Each chain-driven wheel of a tracked robot turns on a fixed 25 mm axle, in two 6205 ball bearings (25 × 52 × 15 mm). An M16 nut clamps the inner rings along the axle. Design what stands between those rings and passes the clamping force on.

Requirements:
- The outer rings sit against shoulders in the hub; the inner rings' facing sides are 49 mm apart.
- The inner rings are about 34 mm across outside. Nothing may touch the seals or the outer rings.
- The hub's bore around the part is 46 mm.
- The nut is tightened to 100 N m, which clamps with about 30 kN.
- The part stands still with the axle, and damp can reach it.
- 120 a year.

This is a short column under 30 kN, and its length decides how the bearings run. If it is shorter than the hub's shoulders are apart, the nut squeezes the balls sideways. So both ends are faced square, to 49 mm.

Steel tube of 32 × 3 mm suits as it comes. Its 26 mm bore slips over the 25 mm axle, and its 32 mm outside bears on the inner rings only. That leaves 7 mm all round to the turning hub. The ring of metal is π/4 × (32² − 26²) = 273 mm², so the clamp gives 110 MPa, under half of what S235 bears before it yields.

Neither diameter needs machining, so the work is two facing cuts. Zinc plating keeps off rust.

CAD program (build123d, mm):

```python
"""Bearing sleeve."""

from build123d import *

FWD, AFT, LEFT, RIGHT, UP, DOWN = (Vector(v) for v in ((1, 0, 0), (-1, 0, 0), (0, 1, 0), (0, -1, 0), (0, 0, 1), (0, 0, -1)))
HUB_L = 79
WHEEL_BEARING = (25, 52, 15)  # 6205


def boss(diameter, length, way, *spots, mode=Mode.ADD):
    """Cylinders that stand on the spots and point along way."""
    add([Solid.make_cylinder(diameter / 2, length, Plane(spot, z_dir=way)) for spot in spots], mode=mode)


def drill(diameter, depth, way, *spots):
    """Holes whose mouths lie at the spots and face along way."""
    boss(diameter, depth, -way, *spots, mode=Mode.SUBTRACT)


diameter = 32
bore = 26
length = HUB_L - 2 * WHEEL_BEARING[2]

with BuildPart() as stock:
    Cylinder(diameter / 2, length, align=(Align.CENTER, Align.CENTER, Align.MIN))
    drill(bore, length, DOWN, (0, 0, 0))

result = stock.part
```
